- Job: top half of a 136 g quadcopter's X-shaped body; closes it, holds four drives down and carries four propeller guards. 300,000 a year.
- Datum: body centre, heights z from the floor; u runs out along each diagonal arm, v across.
- Lower half: meets at z 77. Arm half width 13.7 at u 50, 7.9 at u 89, 15 at u 117; tip at u 130.8.
- Screws, 1.4 mm, from below: (95.5, ±4.4) and (128.25, 0) at z 77; (47, ±7.6) and (46.5, 0) at z 82; two at x ±17, y 34.8, z 77.
- Drive, at u 114.55: 7.4 mm tower, top z 84.4, with a 4 mm tube rising through. Motor: 7 mm can at u 104.5, top z 91, 0.8 W of heat at hover.
- Guard: seats at z 86; 2 mm pegs, 3 long, at (119.95, ±8.2); 1.4 mm screw at (126.05, 0); 15 N bumps.
- Light boards: hold down at u 53.6, z 69 and u 87.8, z 75.3.
- Switch board, 1 mm thick, on edge: hold down at x 0, y 28.2, z 77.7.
- Blades sweep above z 97.7.

This is a wide, light cover with many fixed points, so I mould it in ABS with a 0.95 mm wall. Everything is shaped to draw vertically: vents, window recesses and hood slots from above, bosses and blades from below. No slides are needed. A gate in the middle of the crown feeds the four arms alike.

The motors stand higher than the arms, so each gets a round hood, 10.8 mm across at its top at z 94.7. That leaves 3 mm under the blades. Four slots, 1.9 mm wide, let the heat out, and a rib stops 0.25 mm above the can to keep it in.

A collar with three small crush ribs presses on each drive's tower and takes up the moulding tolerance. The ribs end at z 84.2, 0.2 mm below the tower's top: at z 84.4 they would touch it with no overlap, and the tolerance could leave the drive loose. Most screw bosses are bored to within 0.3 mm of the skin's inner face, so there is no thick lump above them to sink the visible surface. Some thick places remain on the 0.95 mm wall: up to 2 mm outside each tip screw, 1.3 mm at the root of the rib over the switch board and 1.2 mm at the longer blades. They can leave faint sink marks, which a fine matt texture in the mould helps to hide. The pod steps down to z 80.3 under the guard's outer side. The screw's seat stands in the wall of that step and the two peg seats on the pod's shoulder; all three end at z 86. Thin blades reach down to the light boards, which then need no screws, and a rib does the same for the switch board. If these only touched, the tolerance could let the boards rattle, so their ends carry small pips, 0.2 mm high, that crush as the shell is closed: two on the rib and two on each blade, the latter either side of the pin's hole in the light board.

The model, in CadQuery:

```python
"""Upper shell."""

import math
import cadquery as cq

ROTOR_SQUARE = 162
ROTOR_U = ROTOR_SQUARE / math.sqrt(2)
ARM_ANGLES = {"front left": -45, "rear left": 45, "rear right": 135, "front right": 225}
ARMS = [cq.Location((0, 0, 0), (0, 0, 1), a) for a in ARM_ANGLES.values()]
DRAFT = 1
SCREW_SHORT = 5
PILOT_D = 1.1
CLEAR_D = 1.6
BOSS_D = 3.2
WALL, SEAM = 0.95, 77
FLANK = [((24.5, 24.5), (14.2, 14.2), (13, 13)), ((31, 19.6), (22, 9.6), (22, 8.5)), ((40, 16.2), (33, 7.3), (34, 6.8)),
         ((50, 13.7), (46, 6), (47, 6)), ((60, 11.7), (58, 5.1), (59, 5.5)), ((70, 10.1), (69, 4.4), (70, 5.2)),
         ((80, 8.7), (80, 4), (80, 5)), ((89, 7.9), (89, 3.9), (89, 4.8)), ((96, 8.8), (96.5, 4.6), (96.5, 5.8)),
         ((103, 11.8), (104, 6.3), (104, 9)), ((110, 14.4), (110.5, 7.8), (110.5, 11.8)), ((117, 15), (116, 8.2), (116.5, 12.5)),
         ((124, 12.4), (120.3, 6.8), (122.5, 10.3)), ((129, 6.9), (123.2, 3.8), (126.6, 5.7)), ((130.8, 0), (124.2, 0), (128, 0))]
CROWN = [(0, 95.6), (21, 94.4), (45, 91), (70, 87.9), (93, 86.4), (115, 85.7), (140, 85)]  # (radius, height)
KEEL = [(0, 60), (20, 60.5), (40, 62.5), (56, 65), (72, 68), (87, 70.3), (100, 71.5), (115, 72), (140, 72)]
FLANK_ARC = 65
VENTS = [((55.6, 8.9), (50.6, 13.9)), ((59.8, 8.7), (55.8, 12.9)), ((63.8, 8.6), (60.8, 12))]
VENT_W, VENT_SILL = 1.7, 81.6
VENT_PANEL, PANEL_DEPTH, PANEL_SILL, PANEL_BOW = [(55, 7.5), (67, 7.3), (63, 14.5), (45.5, 17)], 0.25, 80.6, 0.5
WINDOW, WINDOW_SILL = [(102.6, 9), (108.6, 11.3), (107, 15.5), (101, 13.2)], 80.5
WINDOW_BEZEL, BEZEL = [(102.3, 8.1), (109.4, 10.9), (107.6, 16.6), (99.7, 13.6)], 0.7
BADGE_U, BADGE_D = 92.5, 6.4
HOOD_U, HOOD_D, HOOD_TOP, HOOD_DRAFT = 104.4, 10.8, 94.7, 5
HOOD_SLOTS, HOOD_SLOT_W, HOOD_SILL = (42, -42, 118, -118), 1.9, 87.4
SKIRT_TOP, SKIRT_FOOT, SKIRT_LEAN = 86.8, 83.5, 30
LEDGE_Z, LEDGE_R, LEDGE_FROM = 80.3, 11.6, 5
TIP_SCREW_U = ROTOR_U + 13.7
ARM_SCREWS = [(95.5, 4.4), (95.5, -4.4), (47, 7.6), (47, -7.6), (46.5, 0)]  # the last lies on the arm's middle line
ROOT_JOINT = SEAM + 5
SWITCH_SCREWS = [(17, 34.8), (-17, 34.8)]
RIB = 1
CRUSH, PIP_W = 0.2, 0.3  # overlap of the ribs and pips that crush as the shell is closed; a pip's width
SWITCH_Y = 28.7
SWITCH_Z = 74.6
SWITCH_BOARD = (16, 8, 1)
SWITCH_DROP = 0.9
LIGHT_U = 71
LIGHT_Z = 70.4
LIGHT_TILT = 10.5
LIGHT_TAB = (3.6, 4, 1)
LIGHT_PIN_X = 17.4
LIGHT_BOARD = (38.4, 5, 0.8)
MOTOR_L = 20
CARRIER_Z = 70.2
CARRIER_H = 14.2
TOWER_D = 7.4
MOTOR_FLOOR = 0.8
UPPER_BUSH_D = 5.8
SPACER_Z = CARRIER_Z + CARRIER_H
SPACER_D = 4
GUARD_Z, PEG_AT, PEG_D, PEG_L = 86, (5.4, 8.2), 2, 3
GUARD_SCREW_R = 11.5  # 2.2 inboard, on a boss of its own beside the screw at the tip
UP = (True, True, False)
LIGHT_PLACE = cq.Location((LIGHT_U, 0, LIGHT_Z), (0, 1, 0), -LIGHT_TILT)


def lean(height, degrees=DRAFT):
    return abs(height) * math.tan(math.radians(degrees))


def stud(d, start, end, spots=((0, 0),), draft=DRAFT):
    """Round bosses or holes from one height to another, d across at the end and wider by their draft at the start."""
    (z, r0), (_, r1) = sorted([(start, d / 2 + lean(end - start, draft)), (end, d / 2)])
    cones = [cq.Solid.makeCone(r0, r1, abs(end - start), cq.Vector(x, y, z)) for x, y in spots]
    return cq.Workplane(obj=cq.Compound.makeCompound(cones))


def pad(xs, ys, start, end, draft=DRAFT):
    """A rectangular pad, rib or pocket, of these sizes at the end and wider by its draft at the start."""
    length, width, more = abs(xs[1] - xs[0]), abs(ys[1] - ys[0]), lean(end - start, draft)
    return (
        cq.Workplane(origin=(sum(xs) / 2, sum(ys) / 2, start))
        .rect(length + 2 * more, width + 2 * more)
        .workplane(offset=end - start)
        .rect(length, width)
        .loft(ruled=True)
    )


def rounded(outline, r):
    return outline.fillet2D(r, outline.Vertices())


def flared(outline, height, draft):
    """An opening that stands on this outline and is wider by its draft at the top."""
    top = outline.offset2D(lean(height, draft), "intersection")[0].moved(cq.Location((0, 0, height)))
    return cq.Workplane(obj=cq.Solid.makeLoft([outline, top]))


def about(middle, width):
    return middle - width / 2, middle + width / 2


def placed(part, places):
    solids = part.solids().vals()
    return cq.Workplane(obj=cq.Compound.makeCompound([solid.moved(place) for place in places for solid in solids]))


def on_arms(part):
    return placed(part, ARMS)


def between(table, x):
    """The value at x of a table of (x, value) rows."""
    k = min(max(sum(row[0] <= x for row in table), 1), len(table) - 1)
    (x0, y0), (x1, y1) = table[k - 1], table[k]
    return y0 + (y1 - y0) * (x - x0) / (x1 - x0)


def flank_point(k, degrees, side):
    """A point of the flank above (side 1) or below (-1) the seam, which sweeps along an arc to the edge of the crown or keel."""
    last = len(FLANK) - 1
    row = FLANK[abs(k) if k <= last else 2 * last - k]
    seam, edge = cq.Vector(*row[0]), cq.Vector(*(row[1] if side > 0 else row[2]))
    rise = math.sin(math.radians(degrees)) / math.sin(math.radians(FLANK_ARC))
    inward = 0.88 * (1 - math.cos(math.radians(degrees))) / (1 - math.cos(math.radians(FLANK_ARC))) + 0.12 * rise
    p = seam + (edge - seam) * inward
    x, y = (p.y, p.x) if k < 0 else (p.x, -p.y) if k > last else (p.x, p.y)
    return cq.Vector(x, y, SEAM + (between(CROWN if side > 0 else KEEL, edge.Length) - SEAM) * rise)


def contour(degrees, side, depth, level=None):
    """A line round all four arms, depth under the flank."""
    points = []
    for k in range(len(FLANK)):
        along = flank_point(k + 1, degrees, side) - flank_point(k - 1, degrees, side)
        inward = along.cross(flank_point(k, degrees + 1, side) - flank_point(k, degrees - 1, side)).normalized() * side
        p = flank_point(k, degrees, side) + inward * depth
        points.append(cq.Vector(p.x, p.y, level or p.z))
    points += [cq.Vector(p.x, -p.y, p.z) for p in points[-2::-1]]
    steps = [math.dist(a[0], b[0]) for a, b in zip(FLANK, FLANK[1:])]
    steps += steps[::-1]
    line = cq.Edge.makeSpline(
        points,
        tangents=[cq.Vector(1, -1, 0).normalized(), cq.Vector(-1, -1, 0).normalized()],
        parameters=[sum(steps[:k]) for k in range(len(steps) + 1)],
        scale=False,
    )
    return cq.Wire.assembleEdges([line.rotate(cq.Vector(0, 0, 0), cq.Vector(0, 0, 1), angle) for angle in ARM_ANGLES.values()])


def lofted_sides(lines, ruled=False):
    """The faces that run from line to line, without flat ends."""
    return [face for face in cq.Solid.makeLoft(lines, ruled).Faces() if face.geomType() != "PLANE"]


def skin(side, depth=0):
    """The X-shaped half body: lofted flanks, topped by the turned crown or keel."""
    arcs = (0, 15, 30, 45, 60, 76)
    lines = [contour(a, side, depth, None if a else SEAM) for a in arcs]
    lid = contour(arcs[-1], side, depth, SEAM + 25 * side)
    faces = [cq.Face.makeFromWires(lines[0]), *lofted_sides(lines), *lofted_sides([lines[-1], lid], True), cq.Face.makeFromWires(lid)]
    flanks = cq.Solid.makeSolid(cq.Shell.makeShell(faces))
    profile = [(r, z - side * depth) for r, z in (CROWN if side > 0 else KEEL)]
    return (
        cq.Workplane("XZ")
        .spline(profile, tangents=[(1, 0), (1, 0)])
        .lineTo(profile[-1][0], SEAM - side)
        .lineTo(0, SEAM - side)
        .close()
        .revolve(360, (0, 0, 0), (0, 1, 0))
        .rotate((0, 0, 0), (0, 0, 1), 10)
        .intersect(flanks)
    )


def shell_screws():
    """Where the bosses of the two shells meet, but for those at the tips: the spots of screws that stand alike, and their height."""
    screws = []
    for u, v in ARM_SCREWS:
        spots = [(arm * cq.Location((u, v, 0))).toTuple()[0][:2] for arm in ARMS]
        screws.append((spots, ROOT_JOINT if u < LIGHT_U else SEAM))
    return screws + [(SWITCH_SCREWS, SEAM)]


def guard_ledge(wall):
    """The step that is taken from the pod under the guard."""
    ledge = pad((ROTOR_U + LEDGE_FROM - wall, ROTOR_U + 20), (-20, 20), HOOD_TOP, LEDGE_Z - wall, draft=3)
    return ledge.cut(stud(2 * (LEDGE_R - wall) - 0.5, LEDGE_Z - 1 - wall, HOOD_TOP + 1, [(ROTOR_U, 0)], draft=1))


def hood(wall):
    cap = stud(HOOD_D - 2 * wall, LEDGE_Z + 2 - wall, HOOD_TOP - wall, [(HOOD_U, 0)], draft=HOOD_DRAFT)
    cap = cap.edges(">Z").fillet(1.3 - wall)
    if not wall:  # the skirt that blends it into the pod
        cap = cap.union(stud(HOOD_D + 2 * lean(HOOD_TOP - SKIRT_TOP, HOOD_DRAFT), SKIRT_FOOT, SKIRT_TOP, [(HOOD_U, 0)], draft=SKIRT_LEAN))
    return cap


def guard_seats():
    return [(ROTOR_U + PEG_AT[0], v) for v in (PEG_AT[1], -PEG_AT[1])], [(ROTOR_U + GUARD_SCREW_R, 0)]


def upper_form():
    """The outside of the upper shell."""
    pegs, screw = guard_seats()
    seats = (
        stud(PEG_D + 1.8, LEDGE_Z - 0.5, GUARD_Z, pegs)
        .union(stud(BOSS_D - 0.4, LEDGE_Z - 0.5, GUARD_Z, screw, draft=0.6))
        .union(stud(BADGE_D, between(CROWN, BADGE_U) - 0.6, between(CROWN, BADGE_U) + 0.35, [(BADGE_U, 0)], draft=10))
        .union(hood(0))
    )
    return skin(1).cut(on_arms(guard_ledge(0))).union(on_arms(seats))


def upper_room():
    """The inside of the upper shell, with its screw bosses, cored up to the skin, the collars that hold the drives down, and the ribs that keep the motors in."""
    pegs, screw = guard_seats()
    crush_ribs = (  # on the tower's top
        cq.Workplane(origin=(ROTOR_U, 0, SPACER_Z - CRUSH))
        .polarArray(UPPER_BUSH_D / 2 + 0.2, 0, 360, 3)
        .box(1, 0.5, 2, centered=(False, True, False))
    )
    bosses = (
        guard_ledge(WALL)
        .union(stud(BOSS_D + 2, LEDGE_Z, SEAM - 1, [(TIP_SCREW_U + 0.6, 0)]))
        .union(stud(BOSS_D + 0.2, GUARD_Z + 1, LEDGE_Z - WALL - 0.4, screw))
        .union(stud(PEG_D + 2, GUARD_Z + 1, GUARD_Z - PEG_L - 1.5, pegs))
        .union(stud(TOWER_D + 2.4, GUARD_Z + 1, SPACER_Z - 1.2, [(ROTOR_U, 0)]))
        .cut(stud(TOWER_D - 0.1, SPACER_Z - 1.3, GUARD_Z + 1, [(ROTOR_U, 0)], draft=6))
        .union(crush_ribs)
        .union(pad((HOOD_U + 1.8, HOOD_U + HOOD_D / 2), about(0, RIB), HOOD_TOP, CARRIER_Z + MOTOR_FLOOR + MOTOR_L + 0.25))
    )

    inside = skin(1, WALL)
    middle = cq.Workplane()
    for spots, z in shell_screws():  # screws that stand alike share one ceiling
        x, y = spots[0]
        upright = cq.Edge.makeLine(cq.Vector(x, y, SEAM), cq.Vector(x, y, CROWN[0][1]))
        ceiling = max(point.Z for point in upright.intersect(inside.val()).Vertices())
        middle = middle.union(stud(BOSS_D - 0.3, CROWN[0][1], z if z > SEAM else z - 1, spots, draft=0.55))
        middle = middle.cut(stud(PILOT_D - 2 * lean(ceiling - z - 2, 0.55), z - 1, ceiling - 0.3, spots, draft=0.55))
    edge = SWITCH_Z + SWITCH_BOARD[1] / 2 - SWITCH_DROP
    middle = middle.union(pad(about(0, 8), about(SWITCH_Y - SWITCH_BOARD[2] / 2, RIB), CROWN[0][1], edge, draft=0.6))
    pips = (  # on the switch board's edge
        cq.Workplane(origin=(0, SWITCH_Y - SWITCH_BOARD[2] / 2, edge - CRUSH))
        .pushPoints([(2.5, 0), (-2.5, 0)])
        .box(PIP_W, PIP_W, CRUSH + 0.3, centered=UP)
    )
    middle = middle.union(pips)

    return inside.union(on_arms(hood(WALL))).cut(on_arms(bosses)).cut(middle)


def bowed(corners, bow, z):
    """The outline of a sunk panel, with bowed sides and round corners."""
    outline = cq.Workplane(origin=(0, 0, z)).moveTo(*corners[0])
    for corner in corners[1:] + corners[:1]:
        outline = outline.sagittaArc(corner, -bow)
    return cq.Workplane(obj=rounded(outline.wire().val(), 0.8)).toPending()


def upper_openings():
    """Vents, windows, slots and holes, all formed from above."""
    pegs, screw = guard_seats()
    panel_floor = (
        cq.Workplane("XZ", origin=(VENT_PANEL[0][0] + 1, 0, PANEL_SILL + 0.05 + 60))
        .circle(60)
        .extrude(20, both=True)
    )
    panel = (
        bowed(VENT_PANEL, PANEL_BOW, PANEL_SILL)
        .extrude(12)
        .intersect(panel_floor)
        .union(bowed(WINDOW_BEZEL, PANEL_BOW / 2, WINDOW_SILL - BEZEL).extrude(6))
        .cut(placed(skin(1, PANEL_DEPTH), [ARMS[1]]))
    )
    for (x0, y0), (x1, y1) in VENTS:
        vent = cq.Workplane(origin=((x0 + x1) / 2, (y0 + y1) / 2, VENT_SILL)).slot2D(
            math.dist((x0, y0), (x1, y1)) + VENT_W, VENT_W, math.degrees(math.atan2(y1 - y0, x1 - x0))
        )
        panel = panel.union(flared(vent.val(), 10, DRAFT))
    window = cq.Wire.makePolygon([cq.Vector(x, y, WINDOW_SILL) for x, y in WINDOW], close=True)
    panel = panel.union(flared(rounded(window, 0.7), 5.5, 2))

    slots = [
        cq.Location((HOOD_U, 0, 0)) * cq.Location((0, 0, 0), (0, 0, 1), a) * cq.Location((HOOD_D / 2 + 0.3, 0, 0))
        for a in HOOD_SLOTS
    ]
    surround = pad(about(0, 3), about(0, HOOD_SLOT_W + 2 * BEZEL), HOOD_TOP + 0.5, HOOD_SILL - 0.5, draft=0.6)
    surrounds = placed(surround, slots).cut(
        stud(HOOD_D - 2 * PANEL_DEPTH, SKIRT_FOOT, HOOD_TOP + 0.01, [(HOOD_U, 0)], draft=HOOD_DRAFT)
    )
    slot = cq.Workplane(origin=(0, 0, HOOD_SILL)).rect(3.4, HOOD_SLOT_W).val()

    holes = (
        panel.union(panel.mirror("XZ"))
        .union(surrounds)
        .union(placed(flared(rounded(slot, 0.5), HOOD_TOP - HOOD_SILL + 1, 0.6), slots))
        .union(stud(SPACER_D + 0.7, GUARD_Z + 1, SPACER_Z - 0.5, [(ROTOR_U, 0)]))
        .union(stud(PEG_D + 0.15, GUARD_Z + 1, GUARD_Z - PEG_L - 0.5, pegs, draft=0.6))
        .union(stud(PILOT_D - 0.05, GUARD_Z + 1, GUARD_Z - SCREW_SHORT, screw, draft=0.6))
        .union(stud(CLEAR_D, LEDGE_Z + 0.1, LEDGE_Z - 0.3, [(TIP_SCREW_U, 0)]))
        .union(stud(PILOT_D, LEDGE_Z, SEAM, [(TIP_SCREW_U, 0)], draft=0.6))
        .union(stud(BADGE_D - 1.2, between(CROWN, BADGE_U) + 1, between(CROWN, BADGE_U) + 0.1, [(BADGE_U, 0)], draft=10))
    )
    return on_arms(holes)


def light_posts():
    """Blades that hold the light boards and covers on their seats."""
    top = LIGHT_TAB[2] + LIGHT_BOARD[2]
    ends = [(LIGHT_PLACE * cq.Location((x, 0, top))).toTuple()[0] for x in (LIGHT_PIN_X, -LIGHT_PIN_X)]
    posts = cq.Workplane()
    for u, _, z in ends:
        posts = posts.union(pad(about(u, 0.8), about(0, 3), between(CROWN, u) - WALL / 2, z - 1, draft=0.55))
    above_board = cq.Workplane().box(80, 20, 40, centered=UP)
    posts = posts.intersect(placed(above_board, [LIGHT_PLACE * cq.Location((0, 0, top))]))
    for u, _, z in ends:  # pips on the board, either side of the pin's hole
        pips = (
            cq.Workplane(origin=(u, 0, z - CRUSH))
            .pushPoints([(0, 1.1), (0, -1.1)])
            .box(PIP_W, PIP_W, CRUSH + 0.3, centered=UP)
        )
        posts = posts.union(pips)
    return on_arms(posts)


shell = (
    upper_form()
    .cut(upper_room(), clean=False)  # the last step cleans the whole shell
    .cut(upper_openings(), clean=False)
    .union(light_posts())
)

result = shell
```
